A counterbalance with two gas vessels swings behind a robot's shoulder, and this part covers it against foam dust and knocks. With x forward along the cylinder from its pivot axis, two vessels of 126 mm diameter lie 102 mm above and below the centre line, the front plate's rear face is at x = 359, and 62 mm spacers on the pivot pin go out through both sides, where fixed walls stand 137 mm from the middle. From x = −17 rearward a wall of the column comes up to about 105 mm below the centre line as the unit swings, and a separate end sheet will close the rear and that underside. Ribs along the sides and a band over the top, with a lifting eye at x = 40, will be welded on. It goes on from behind, over the finished cylinder, 300 times a year.

It is only a cover, so 1.5 mm DC01 sheet is enough. The eye may lift the hood alone, about 8 kg with all that is welded to it. The whole unit weighs some 45 kg, most of it well forward of the eye, and must never hang from it. I cut the blank by laser, roll it over top and bottom, and weld one seam underneath, where it doesn't show. Black paint keeps off the rust.

The section is 204 mm wide and 336 high inside, with 88 mm radii, so it follows the vessels and passes them with 3 mm above and below. It runs from 150 mm behind the pivot to 0.5 mm short of the front plate.

Holes of 64 mm in both sides let the spacers through with 1 mm all round. The spacers can then be put in after the hood has slid on.

Behind x = −6 the underside is cut away up to 74 mm below the centre line. With a 3 mm end sheet this makes 77 mm, and the column's wall stays clear through the whole swing.

The model, in OpenSCAD:

```openscad
// Balancer hood.

$fn = 192;

eps = 0.01;

PIVOT_D = 50;

BARREL_X = 41;
BARREL_LENGTH = 330;
BARREL_SEAT = 9;
GLAND_X = BARREL_X + BARREL_LENGTH - BARREL_SEAT;
HOOD_HALF = 102;
HOOD_TOP = 168;
HOOD_R = 88;
HOOD_SHEET = 1.5;
HOOD_END = 3;
HOOD_HOLE = PIVOT_D + 14;
HOOD_X = [-150, GLAND_X - HOOD_END - 0.5];
HOOD_STEP = [-6, -74];
HOOD_END_BEND = 3;

function arc(centre, r, from, to, steps = 24) =
    [for (k = [0 : steps])
        let (a = from + (to - from) * k / steps)
        centre + r * [cos(a), sin(a)]];

module panel(width, height, radius) {
    offset(r = radius)
        square([width - 2 * radius, height - 2 * radius], center = true);
}

module hood_section(grow = 0) {
    panel(2 * (HOOD_HALF + grow), 2 * (HOOD_TOP + grow), HOOD_R + grow);
}

// What is cut from the hood's side, down to a depth under the cylinder.
module hood_step(depth) {
    x = HOOD_STEP[0];
    z = HOOD_STEP[1];
    rear = HOOD_X[0];
    r = HOOD_END_BEND + 1;
    polygon(concat(
        [[rear - 10, -depth], [x, -depth]],
        arc([x - r, z - r], r, 0, 90),
        arc([rear + r, z + r], r, 270, 180),
        [[rear - 10, z + r]]
    ));
}

module hood() {
    difference() {
        translate([HOOD_X[0], 0, 0])
            rotate([90, 0, 90])
                difference() {
                    linear_extrude(HOOD_X[1] - HOOD_X[0])
                        hood_section(HOOD_SHEET);
                    translate([0, 0, -eps])
                        linear_extrude(HOOD_X[1] - HOOD_X[0] + 2 * eps)
                            hood_section();
                }
        rotate([90, 0, 0]) {
            cylinder(d = HOOD_HOLE, h = 300, center = true);
            linear_extrude(300, center = true)
                hood_step(HOOD_TOP + 10);
        }
    }
}

hood();
```
